- Core of half a floor brush. The other half lies in line with it and may turn at another speed.
- Datum: the robot's middle plane; distances run outward along the shaft.
- A loose bronze pin of 9.92 mm reaches out to 30 mm and keeps the halves in line.
- Moulded brush rings slide on from 1.5 to 177.5 mm and from 210.5 to 254.5. Their bores are 16.1 mm with a flat 6.55 mm from the axis, which drives them.
- A collar follows at 177.5 to 189.5 and a belt pulley at 198.5 to 210.5, each held by a radial set screw.
- A plastic bearing of 16.24 mm bore sits between them, at 189.7 to 198.3.
- An end cap is clamped by a disc with an M5 countersunk screw. The disc's inner face is at 262.5.
- Load: 3 Nm of torque, and 120 N spread over the whole 388 mm between the two bearings.
- Chlorinated water; 600 a year.

Everything on this shaft slides on from its ends, so it is one 16 mm diameter from end to end. Bright bar of 316 already has that size and resists the water, which leaves only the ends and flats to machine.

A flat 6.5 mm from the axis drives the brush rings. It is interrupted between 188.5 and 199.5 mm, so the bearing runs on a full round. The collar's and pulley's set screws also seat on the flats.

The inner end has a 10 mm bore, 32 mm deep, which gives the bronze pin 0.08 mm of play and room at its tip. This is also the most loaded section: 120 × 388 / 8 = 5.8 Nm on what bore and flat leave makes about 21 MPa. The 3 Nm of torque adds little.

The outer end stops at 262 mm, half a millimetre short of the disc, so the M5 screw clamps the end cap and not the shaft. Its thread is 13 mm deep.

CAD program (OpenSCAD, mm):

```openscad
// Brush shaft.

$fn = 96;
eps = 0.01;

PITCH = 0.8;  // ISO metric coarse, M5
SEGMENT_W = 11;
MAIN_SEGMENTS = 16;
END_SEGMENTS = 4;
BRUSH_SHAFT_D = 16;
BRUSH_FLAT = 6.5;
COLLAR_W = 12;
BRUSH_START = 1.5;
PULLEY_X = [198.5, 210.5];
MAIN_END = BRUSH_START + MAIN_SEGMENTS * SEGMENT_W;
NOSE_X = PULLEY_X[1] + END_SEGMENTS * SEGMENT_W;
NOSE_L = 12;
DISC_T = 4;
BRUSH_END = NOSE_X + NOSE_L - DISC_T - 0.5;
PILOT_D = 10;
PILOT_DEEP = 32;
PILOT_CHAMFER = 0.4;
END_CHAMFER = 0.8;

// Half section, as (radius, z) points.
BRUSH_SHAFT = [
    [0, BRUSH_START + PILOT_DEEP],
    [PILOT_D / 2, BRUSH_START + PILOT_DEEP],
    [PILOT_D / 2, BRUSH_START + PILOT_CHAMFER],
    [PILOT_D / 2 + PILOT_CHAMFER, BRUSH_START],
    [BRUSH_SHAFT_D / 2 - END_CHAMFER, BRUSH_START],
    [BRUSH_SHAFT_D / 2, BRUSH_START + END_CHAMFER],
    [BRUSH_SHAFT_D / 2, BRUSH_END - END_CHAMFER],
    [BRUSH_SHAFT_D / 2 - END_CHAMFER, BRUSH_END],
    [0, BRUSH_END]
];

// Each flat runs out through its end of the shaft.
FLATS = [
    [BRUSH_START - eps, MAIN_END + COLLAR_W - 1],
    [PULLEY_X[0] + 1, BRUSH_END + eps]
];

// A blind hole going down from z = 0.
module bore(d, depth) {
    translate([0, 0, -depth])
        cylinder(d = d, h = depth + eps);
}

// Blind tapped hole, drilled three pitches deeper than the thread.
module tapped(d, depth) {
    bore(d, depth);
    bore(d - PITCH, depth + 3 * PITCH);
}

module brush_shaft() {
    difference() {
        rotate_extrude()
            polygon(BRUSH_SHAFT);

        for (flat = FLATS)
            translate([BRUSH_FLAT, -BRUSH_SHAFT_D / 2, flat[0]])
                cube([3, BRUSH_SHAFT_D, flat[1] - flat[0]]);

        translate([0, 0, BRUSH_END])
            tapped(5, 13);
    }
}

brush_shaft();
```
